This eye ties the closed end of a tilt cylinder to its bracket, 100 a year. It swings a few degrees on a 30 mm pin, in a bronze bush of 34 mm outside diameter and 40 mm length, and grease arrives through the pin. The supports on both sides stand 64 mm apart, and a plate lies 28 mm above the pin's axis. The cylinder, whose end carries a round stub of 32 mm, pushes with up to 70.7 kN at 250 bar and never pulls hard.

Start with the room: a plate 28 mm above the axis allows a round of 50 mm with 3 mm to spare. A length of 63 mm leaves 0.5 mm at each side.

The eye is turned from S355 tube and bored to 34 mm for the bush, which leaves a wall of 8 mm. On the bush the load is 70.7 kN / (30 × 40 mm) = 59 MPa, which is acceptable for slow swinging on grease.

Toward the cylinder a flat is cut 22 mm from the axis. It is almost 24 mm wide and gives the stub a square seat. The push passes through about 680 mm² of contact, or 104 MPa, so the weld round it mainly holds position. Behind the flat 5 mm of wall remains.

The bore is finished after welding, because the heat would distort a finished bush seat. Grease comes through the pin, so the eye needs no nipple hole to weaken it.

The part in build123d (millimetres):

```python
"""Tilt base eye, stood on end: z runs along the pin's axis from one end face, and the flat for the cylinder looks to -x."""

import math
from collections import namedtuple
from build123d import *

UP = (Align.CENTER, Align.CENTER, Align.MIN)
CUT = Mode.SUBTRACT


def polar(radius, angle, centre=(0, 0)):
    return centre[0] + radius * math.cos(math.radians(angle)), centre[1] + radius * math.sin(math.radians(angle))


LEAD = 0.8  # lead-in of shafts and bores
G14, G38, G12 = 13.16, 16.66, 20.96  # ISO 228 ports G1/4, G3/8, G1/2
PITCH = {5: 0.8, 6: 1, 8: 1.25, 10: 1.5, 12: 1.75, 16: 2, 20: 2.5, G14: 1.337, G38: 1.337, G12: 1.814}
SEAT = {20: 23, 25: 28, 30: 34, 35: 39, 40: 44, 50: 55}  # ISO 3547 wrapped bushes: bore, outside
TILT_RANGE = 100
ANCHOR = (-128, 320)
ANCHOR_D = 30
TILT_LEVER, TILT_LEVER_ANGLE, TILT_ROD_PIN_D = 78, -20, 30
ANCHOR_Y = 32
LEVER_Y = 36
LAND_LEAD, LAND_LEAD_ANGLE, REAM_STOCK = 0.9, 30, 0.3  # on the diameter
INNER_PIVOT = (-118, -195)
OUTER_PIVOT = (-58, 188)
PIVOT_D = 40
OUTER_PIVOT_D = 50
OUTER_HUB_D = 66
INNER_LEVER = 80
INNER_LEVER_ANGLE = -15
GRIP_SHUT, GRIP_OPEN = -45, 67  # shut to a round of 95, just before the arms meet, so that a stem of 100 is gripped; 920 between the open tips
COLLAR_H, INNER_H = 28, 53  # heights from the frame's middle
BAR_SWING = 95
FEED_LEVER = 90
FEED_LEVER_ANGLE = -105
FEED_ANCHOR = (370, 72)
FEED_PIN_D = 20
SLEEVE_L = 25
Eye = namedtuple("Eye", "d width pin flat")
Ram = namedtuple("Ram", "bore rod thread shut out base eye overrun backup")
OVERRUN = 1
BACKUP_L = 1.4  # a ring behind the gland's O-ring, in the cylinders for 250 bar
GRIP = Ram(60, 30, 20, *(math.dist(OUTER_PIVOT, polar(INNER_LEVER, INNER_LEVER_ANGLE + a, INNER_PIVOT)) for a in (GRIP_OPEN, GRIP_SHUT)),
           Eye(OUTER_HUB_D, 2 * INNER_H - 1, OUTER_PIVOT_D, 32), Eye(62, 2 * COLLAR_H - 1, PIVOT_D, 28), 0, BACKUP_L)  # no overrun: its piston is the arms' stop
TILT = Ram(*GRIP[:3], *(math.dist(ANCHOR, polar(TILT_LEVER, TILT_LEVER_ANGLE + a)) for a in (TILT_RANGE, 0)),
           Eye(50, 2 * ANCHOR_Y - 1, ANCHOR_D, 22), Eye(50, 2 * LEVER_Y - 1, TILT_ROD_PIN_D, 22), OVERRUN, BACKUP_L)
FEED = Ram(40, 20, 12, *(math.dist(FEED_ANCHOR, polar(FEED_LEVER, FEED_LEVER_ANGLE + a)) for a in (BAR_SWING, 0)),
           Eye(36, SLEEVE_L - 1, FEED_PIN_D, 16), Eye(36, SLEEVE_L - 1, FEED_PIN_D, 16), OVERRUN, 0)


def hub_steps(d, length, bore):
    return [(d, length)], [(bore, length)]


Bore = namedtuple("Bore", "at way d depth thread engaged pitch land", defaults=(0, 0, 0, 0))


def tapped(at, way, thread, engaged, depth, pitch=None):
    pitch = pitch or PITCH[thread]
    return Bore(at, way, round(thread - pitch + 0.01, 1), depth, thread, engaged, pitch)


def hub_nipple(radius, z, bore):
    return [tapped((radius, 0, z), (-1, 0, 0), 6, radius - bore / 2 + 3, radius - bore / 2 + 6)]


def eye_bores(eye):
    return [] if eye in (TILT.base, FEED.eye) else hub_nipple(eye.d / 2, eye.width / 2, SEAT[eye.pin])


def cone(d):
    return d if isinstance(d, tuple) else (d, d)


def contour(steps, lead):
    """(radius, z) along a stepped shaft (lead > 0) or bore (lead < 0); an end that is no cone is chamfered."""
    points, z = [], 0
    for d, length in steps:
        points += [(cone(d)[0] / 2, z), (cone(d)[1] / 2, z + length)]
        z += length
    (first, _), (last, _) = points[0], points[-1]
    start = [(first - lead, 0), (first, abs(lead))] if first == points[1][0] else points[:1]
    end = [(last, z - abs(lead)), (last - lead, z)] if last == points[-2][0] else points[-1:]
    return list(dict.fromkeys([*start, *points[1:-1], *end]))


def lead_of(steps):
    outside, inside = steps
    return 0.4 if inside and min(cone(outside[k][0])[k] - inside[k][0] for k in (0, -1)) < 8 else LEAD


def revolved(steps):
    outside = contour(steps[0], lead_of(steps))
    inside = contour(steps[1], -lead_of(steps)) if steps[1] else [(0, 0), (0, outside[-1][1])]
    with BuildSketch(Plane.XZ) as section:
        Polygon(*outside, *inside[::-1], align=None)
    revolve(section.sketch, Axis.Z)


def drilled(bores):
    for bore in bores:
        with Locations(Plane(bore.at, z_dir=bore.way)):
            Cylinder(bore.d / 2, bore.depth, align=UP, mode=CUT)
            if bore.thread:
                Cylinder(bore.thread / 2, bore.engaged, align=UP, mode=CUT)
            if bore.land:
                Cylinder((bore.d - REAM_STOCK) / 2, bore.depth + 0.5, align=UP, mode=CUT)
                with Locations((0, 0, bore.land)):
                    Cone((bore.d + LAND_LEAD) / 2, bore.d / 2, LAND_LEAD / 2 / math.tan(math.radians(LAND_LEAD_ANGLE)), align=UP, mode=CUT)


def eye_steps(eye):
    return hub_steps(eye.d, eye.width, SEAT[eye.pin])


eye = TILT.base

with BuildPart() as piece:
    revolved(eye_steps(eye))
    split(bisect_by=Plane.YZ.offset(-eye.flat))
    drilled(eye_bores(eye))

result = piece.part
```
